This piece closes one flank of a window robot's top, under the hand grip. Fingers reach in here and fan air leaves: give 5 mm of finger depth mid-length and 220 mm² of opening. x runs along the robot and y across from its centre, z from the glass.

The shell's opening is 91.8 mm long at z = 61, its ends leaning out 3.5°. Outside is a ledge at z = 56, behind an upstand 1.4 mm inside the outline (y = 62.5 at x = 0, 65 at the ends). End lugs lie at z = 59.5, y = 38.8 to 43.2, from x = ±39.7 outward. On their inner side an upstand, its face at y = 38.65, rises to z = 61.5 and stops the piece inward. Catch edges face inward at x = ±36, y = 60.3, their undersides at z = 45. The grip frame rests on top at z = 80.7, y = 37.1, falling 35° outward. At the seams the shell's flank, y = 39.2, is hollowed 2.8 mm at z = 70. A hand may lean on the frame with 40 N. 100,000 a year.

Cove, slots and catches all face sideways, so I mould it in ABS and draw it across the robot; no slide is needed. The wall is 1.85 mm. The cove deepens from 2.8 mm at the seams to 6 mm in the middle, which gives the fingers their room.

Nineteen slots at 4.45 mm pitch are about 1.45 x 9.45 mm at their narrowest, together 250 mm². The sprue meets the back of a web between two slots, out of sight.

A bead rests on the outer ledge and short ribs on the end lugs, so a push on the frame goes down into the shell. Two hooks, 7 mm wide and 1.1 mm thick, bend 0.8 mm over 11.3 mm to pass the catches: 1.5 x 1.1 x 0.8 / 11.3² = 1.0 % strain. They have 0.25 mm of room under the edge, so the frame above must keep the insert down. The ends lean 3.5° with the opening.

CAD program (build123d, mm):

```python
"""Shoulder insert."""

import math
from build123d import *

DISC_X = 73  # each disc's axis from the middle
END_R = 68
WAIST = 62.5  # half width
WAIST_R = (DISC_X**2 + WAIST**2 - END_R**2) / (2 * (END_R - WAIST))  # the arc that touches both ends
SPLIT_Z = 35.5
RIM_Z = 58
FACE_Z = 82
DRAFT, RIB_DRAFT = 1, 0.6  # degrees
PLAY = 0.15
DOME = [(-150, 16.8), (-115, 16.8), (-90, 15.3), (-66, 10.8), (-46, 7), (-23, 4.1), (0, 3.2), (23, 4.1), (46, 7), (66, 10.2), (90, 13.4), (115, 14.6), (150, 14.6)]  # x, rise of the crown over the rim
GRIP_X, GRIP_R = 62.5, 39.5  # centres and radius of the grip's round ends
NECK_R = 39.2  # the flank where it meets the frame; from there one cove runs in under the frame and out into the dome
HOLLOW, THROAT, TOE = 0.18, 0.38, 0.26  # the cove's depth, the height of its deepest line and its reach on the dome, as shares of the flank's height
SCOOP, BROW = 2.6, (1.2, 2.8)  # how much deeper it is for the fingers at the waist; the upright strip over it, at the ends and at the waist
FACE_X0, FACE_X1, FACE_R = -63, 52, 37.1
BEVEL, GRIP_EDGE = 35, 1.3
PANEL_R = 35.3
LEDGE_R = 32
SPRUE_D = 2.6
SEAM_X = 45.7
SEAM_Z = 61
INSERT_T = 1.85
INSERT_SINK = 0.15
INSERT_LAND = 1.1
SHUT_OFF = 3.5  # degrees, where steel shuts on steel; the seams lean so up the flank
VENTS, VENT_PITCH, VENT_W, VENT_Z = 19, 4.45, 1.5, (64, 73.5)
INSERT_SEAT_Z = 56
INSERT_LUG_Z = 59.5
INSERT_LUG_Y = (38.7, 43.2)
INSERT_LUG_L = 6
INSERT_BEAD_Y = 58.2
HOOK_X, HOOK_Y, HOOK_W, HOOK_T, HOOK_Z, HOOK_BARB, HOOK_ROOM = 36, 60.25, 7, 1.1, 45, 0.85, 0.25
INSERT_SPRUE = (VENT_PITCH / 2, 30.6, 68.2)  # where the sprue is clipped off, behind the web between two slots


def slope(degrees):
    return math.tan(math.radians(degrees))


def polar(r, degrees, centre=(0, 0)):
    return centre[0] + r * math.cos(math.radians(degrees)), centre[1] + r * math.sin(math.radians(degrees))


def pin(at, d, z0, z1, draft=RIB_DRAFT):
    """A boss or core pin, d across at z0, that narrows toward z1."""
    plane, length = Plane((*at, z0), x_dir=(1, 0, 0), z_dir=(0, 0, math.copysign(1, z1 - z0))), abs(z1 - z0)
    return Solid.make_cone(d / 2, d / 2 - length * slope(draft), length, plane) if draft else Solid.make_cylinder(d / 2, length, plane)


def rib(x0, x1, y0, y1, z0, z1, draft=RIB_DRAFT):
    """A rib or pocket with these sides at z0, that narrows toward z1."""
    (x0, x1), (y0, y1), lean = sorted((x0, x1)), sorted((y0, y1)), abs(z1 - z0) * slope(draft)
    return Solid.make_loft([Wire.make_polygon([(x0 + k, y0 + k, z), (x1 - k, y0 + k, z), (x1 - k, y1 - k, z), (x0 + k, y1 - k, z)]) for k, z in ((0, z0), (lean, z1))], ruled=True)


def oval(x0, x1, *levels):
    """A solid with round ends about x0 and x1, through levels of (radius, z)."""
    def ring(r, z):
        return Wire([Edge.make_line((x0, -r, z), (x1, -r, z)), Edge.make_three_point_arc((x1, -r, z), (x1 + r, 0, z), (x1, r, z)),
                     Edge.make_line((x1, r, z), (x0, r, z)), Edge.make_three_point_arc((x0, r, z), (x0 - r, 0, z), (x0, -r, z))])
    return Solid.make_loft([ring(*level) for level in levels], ruled=True)


def waisted(*levels):
    """A solid of the body's outline, through levels of (inset, z)."""
    def ring(inset, z):
        share = (END_R - inset) / (END_R + WAIST_R)
        x, y, tip, waist = DISC_X * (1 - share), (WAIST + WAIST_R) * share, DISC_X + END_R - inset, WAIST - inset
        return Wire([Edge.make_three_point_arc(*[(k * a, k * b, z) for a, b in points])
                     for k in (1, -1) for points in ([(x, -y), (tip, 0), (x, y)], [(x, y), (0, waist), (-x, y)])])
    return Solid.make_loft([ring(*level) for level in levels], ruled=True)


def half_width(x):
    """Of the outline between the discs' axes."""
    x = min(abs(x), DISC_X)
    if x < DISC_X * WAIST_R / (END_R + WAIST_R):
        return WAIST + WAIST_R - math.sqrt(WAIST_R**2 - x * x)
    return math.sqrt(END_R**2 - (DISC_X - x) ** 2)


def crown(x):
    """The rise of the top at x: a smooth curve through the rows of DOME."""
    k = max(i for i in range(len(DOME) - 1) if i == 0 or DOME[i][0] <= x)
    rate = lambda i: 0 if i <= 1 or i >= len(DOME) - 2 else (DOME[i + 1][1] - DOME[i - 1][1]) / (DOME[i + 1][0] - DOME[i - 1][0])
    (x0, a), (x1, b) = DOME[k], DOME[k + 1]
    t, h = (x - x0) / (x1 - x0), x1 - x0
    return (1 + 2 * t) * (1 - t) ** 2 * a + t * (1 - t) ** 2 * h * rate(k) + t * t * (3 - 2 * t) * b + t * t * (t - 1) * h * rate(k + 1)


def top_z(x, y):
    """The height of the shell's top, which falls to RIM_Z all round."""
    lean = (RIM_Z - SPLIT_Z) * slope(DRAFT)
    out = math.hypot(max(abs(x) - DISC_X, 0) / (END_R - lean), y / (half_width(x) - lean))
    return RIM_Z + crown(x) * (1 - out**3)


def bevel(drop):
    """The grip's bevelled face, lowered by drop."""
    return oval(FACE_X0, FACE_X1, (FACE_R + 16, FACE_Z - drop - 16 * slope(BEVEL)), (FACE_R, FACE_Z - drop))


def grip_room():
    """What the grip frame takes off the top of the neck."""
    return oval(-GRIP_X, GRIP_X, (GRIP_R + PLAY, FACE_Z - 12), (GRIP_R + 1, FACE_Z + 6)) - bevel(GRIP_EDGE)


def flank(x, turn=0, depth=0):
    """The top across the grip's outline, or this much further in: from x on the grip's middle line, turned so many degrees from +Y toward +X.
    Gives the line from over the frame down the brow, through the cove and across the dome to beyond the rim, and the cove's deepest point."""
    out = Vector(*polar(1, 90 - turn))
    at = lambda r, z=0: Vector(x, 0, z) + out * r

    def dome(r):
        a, b, _ = at(r)
        return top_z(a, b) - depth * math.hypot(1, top_z(a + 0.5, b) - top_z(a - 0.5, b), top_z(a, b + 0.5) - top_z(a, b - 0.5))
    a, b, _ = at(NECK_R)
    seat = FACE_Z - GRIP_EDGE - (math.hypot(max(FACE_X0 - a, 0, a - FACE_X1), b) - FACE_R) * slope(BEVEL)
    high, waist = seat - top_z(a, b), math.cos(math.pi / 2 * min(abs(x) / SEAM_X, 1)) ** 2
    lip, toe, rim = NECK_R - depth, NECK_R + 1 + TOE * high - SCOOP * waist / 2, END_R + 1.5 + (DISC_X - GRIP_X) * abs(out.X)
    r, z = lip - HOLLOW * high - SCOOP * waist, seat - high + THROAT * high + 0.5
    brow = max(seat - BROW[0] - (BROW[1] - BROW[0]) * waist, z + 1) + 0.3 * depth * waist
    run_out = at(toe + 0.5, dome(toe + 0.5)) - at(toe - 0.5, dome(toe - 0.5))
    corner = at(toe, dome(toe)) - run_out * (toe - r)
    over = [at(q, dome(q)) for q in (toe + (rim - toe) * k / 6 for k in range(7))]
    return [Edge.make_line(at(lip, FACE_Z + 2), at(lip, brow)),
            Edge.make_bezier(at(lip, brow), at(lip, brow - 0.3 * (brow - z)), at(r, z + 0.65 * (brow - z)), at(r, z)),
            Edge.make_bezier(at(r, z), at(r, z + 0.55 * (corner.Z - z)), over[0] + (corner - over[0]) * 0.55, over[0]),
            Edge.make_spline(over, parameters=list(range(7)))], at(r, z)


def lines(*points):
    return [Edge.make_line(a, b) for a, b in zip(points, points[1:])]


def ring(bore, outside, thickness):
    with BuildPart() as flat:
        with BuildSketch():
            Circle(outside / 2)
            Circle(bore / 2, mode=Mode.SUBTRACT)
        extrude(amount=thickness)
    return flat.part


def across(x):
    (outer, _), (inner, _) = flank(x, 0, INSERT_SINK), flank(x, 0, INSERT_SINK + INSERT_T)
    return Wire([*outer, *lines(outer[-1] @ 1, inner[-1] @ 1), *(edge.reversed() for edge in inner[::-1]), *lines(inner[0] @ 0, outer[0] @ 0)])

def ends(y):
    half = lambda z: SEAM_X + (z - SEAM_Z) * slope(SHUT_OFF) - (y - PANEL_R) * slope(RIB_DRAFT)
    return Wire.make_polygon([(k * half(z), y, z) for k, z in ((1, HOOK_Z), (1, FACE_Z + 3), (-1, FACE_Z + 3), (-1, HOOK_Z))])
outward = Plane((0, 0, 0), x_dir=(-1, 0, 0), z_dir=(0, 1, 0)).location  # ribs in this frame are drafted across the robot
with BuildPart() as insert:
    add(Solid.make_loft([across((SEAM_X + 2) * k / 8) for k in range(-8, 9)]))
    add(outward * rib(-SEAM_X, SEAM_X, INSERT_SEAT_Z - 0.06, INSERT_SEAT_Z + 1.4, END_R, INSERT_BEAD_Y))  # bead that lies on the shell's ledge
    add([outward * rib(k * (SEAM_X - 0.7), k * (SEAM_X - INSERT_LUG_L), INSERT_LUG_Z - 0.06, INSERT_LUG_Z + 1.4, INSERT_LUG_Y[1] + 7.8, INSERT_LUG_Y[0]) for k in (1, -1)])
    add(waisted((INSERT_LAND + 0.4, HOOK_Z), (INSERT_LAND + 0.4, FACE_Z + 1)), mode=Mode.INTERSECT)
    add(Solid.make_loft([ends(LEDGE_R - 5), ends(END_R + 2)], ruled=True), mode=Mode.INTERSECT)
    add(grip_room(), mode=Mode.SUBTRACT)
    with BuildSketch(Plane.XZ.offset(-NECK_R - 4)):
        with Locations((0, sum(VENT_Z) / 2)):
            with GridLocations(VENT_PITCH, 0, VENTS, 1):
                SlotOverall(VENT_Z[1] - VENT_Z[0] + 0.2, VENT_W + 0.2, rotation=90)
    extrude(amount=14, taper=RIB_DRAFT, mode=Mode.SUBTRACT)
    x, y, z = INSERT_SPRUE
    add(outward * pin((-x, z), SPRUE_D - 0.5, y + 1.5, y))
    catch = HOOK_Z - HOOK_ROOM
    for x in (HOOK_X, -HOOK_X):
        with BuildSketch(Plane.YZ.offset(x)):
            Polygon((HOOK_Y - HOOK_T, INSERT_SEAT_Z + 0.6), (HOOK_Y - HOOK_T, catch - 2.45), (HOOK_Y - 0.2, catch - 2.45), (HOOK_Y + HOOK_BARB, catch - 0.55),
                    (HOOK_Y + HOOK_BARB, catch), (HOOK_Y, catch), (HOOK_Y, INSERT_SEAT_Z + 0.6), align=None)
        extrude(amount=HOOK_W / 2, both=True)

result = insert.part
```
